Two rotors of a vacuum pump meet end to end inside one plain bearing, and that bearing is your part.

It is pressed into a 21 mm hole through an iron plate 26 mm thick. The rotors run 0.03 mm from the plate's faces, so nothing may stand out. The journals are ground steel, 14.97 mm, at 1,450 rpm, and want 0.02 to 0.05 mm of play. The rear one bears on the first 11 mm of the plate and presses with up to 200 N. Both must line up with the stages' bores, which the plate's dowel holes locate.

Measured from the plate's rear face, oil enters the hole's wall 20 mm along, at the right and 8 mm above the axis. A 5 mm drilling leaves at the top, 13 mm along, toward a low-pressure gas passage; the oil should lose its air there, then run into both stages. Oil is at about 70 °C. Quantity: 4,000 a year.

A plain bush suits a place with steady oil and little height. At 200 N / (15 × 10.5 mm) = 1.3 N/mm² and 1.1 m/s, solid tin bronze CuSn12 is lightly loaded against ground steel.

It is turned 21.04 mm outside, a press of 0.04 mm, with a lead-in at one end. The length is 25 mm, so each end lies 0.5 mm below the plate's face. Pressing narrows the bore, so it is finished to 15 mm afterwards, from the dowel holes. That gives 0.03 mm of play and lines both rotors up. A bush turned to 15 mm at once would close by only about 0.03 mm in the press, too little to bore it true, so this one is turned to 14.5 mm inside, which leaves just over 0.25 mm a side to bore away. The program draws it as turned, before it is pressed in.

- **Feed:** the plate's oil hole does not point at the axis. A groove round the outside, 2 mm wide, picks the oil up and takes it to a 2 mm hole.
- **Oilway:** a slot 2 mm wide, and 0.8 deep once the bore is finished, runs the whole length at the top and leads oil to both stages.
- **Air:** a 3 mm hole from the oilway meets the plate's drilling at mid-length.

The part in build123d (millimetres):

```python
"""Middle bush.

z runs forward from the bush's rear end, which lies 0.5 mm inside the plate's rear face.
Seen from the front, +X is the top in the pump and -Y the right.
"""

from build123d import *

WAYS = {"+X": (1, 0, 0), "-X": (-1, 0, 0), "+Y": (0, 1, 0), "-Y": (0, -1, 0), "+Z": (0, 0, 1), "-Z": (0, 0, -1)}
UP, DOWN = (Align.CENTER, Align.CENTER, Align.MIN), (Align.CENTER, Align.CENTER, Align.MAX)
CUT = Mode.SUBTRACT
MIDDLE_T = 26
BUSH_D = 21
BUSH_TIGHT = 0.04
BUSH_BORE = 15
BUSH_STOCK = 0.5  # left on the bore's diameter, to be bored away after pressing
MIDDLE_BUSH_L = 25
BUSH_SINK, OILWAY_W, OILWAY_TO = (MIDDLE_T - MIDDLE_BUSH_L) / 2, 2, 8.3
GALLERY_Z = 20
# Drilled holes: diameter, depth, point, and the level and side that they start from
MIDDLE_BUSH_CUTS = [(2, 4, (0, GALLERY_Z - BUSH_SINK), -BUSH_D / 2 - BUSH_TIGHT, "-Y"),
                    (3, 4, (0, MIDDLE_BUSH_L / 2), BUSH_D / 2 + BUSH_TIGHT, "+X")]


def spot(point, level, out):
    """A point of a face, in space."""
    k = "XYZ".index(out[1])
    return Vector(*point[:k], level, *point[k:])


def machine(cuts):
    """Drills holes into the part that is being built."""
    for d, depth, point, level, out in cuts:
        with Locations(Plane(spot(point, level, out), z_dir=WAYS[out])):
            Cylinder(d / 2, depth, align=DOWN, mode=CUT)


def turned(profile):
    """Revolves (radius, z) points about z, into the part that is being built."""
    with BuildSketch(Plane.XZ) as s:
        Polygon(*profile, align=None)
    revolve(s.sketch.faces(), Axis.Z)


def bush_profile(length):
    r = (BUSH_D + BUSH_TIGHT) / 2
    return [(r - 0.3, 0), (r, 0.8), (r, length)]


def bush(length):
    """Into the part that is being built. It is bored to size after pressing, from its plate's dowel holes."""
    r = (BUSH_BORE - BUSH_STOCK) / 2
    turned([(r, 0), *bush_profile(length), (r, length)])
    Box(OILWAY_TO, OILWAY_W, length, align=(Align.MIN, Align.CENTER, Align.MIN), mode=CUT)


BUSH_WAIST_D, BUSH_WAIST_W = BUSH_D - 2, 2
BUSH_WAIST_Z = GALLERY_Z - BUSH_SINK - BUSH_WAIST_W / 2


def ring(bore, outside, length):
    with BuildPart() as p:
        Cylinder(outside / 2, length, align=UP)
        Hole(bore / 2)
    return p.part


with BuildPart() as p:
    bush(MIDDLE_BUSH_L)
    add(Pos(0, 0, BUSH_WAIST_Z) * ring(BUSH_WAIST_D, BUSH_D + 1, BUSH_WAIST_W), mode=CUT)
    machine(MIDDLE_BUSH_CUTS)

result = p.part
```
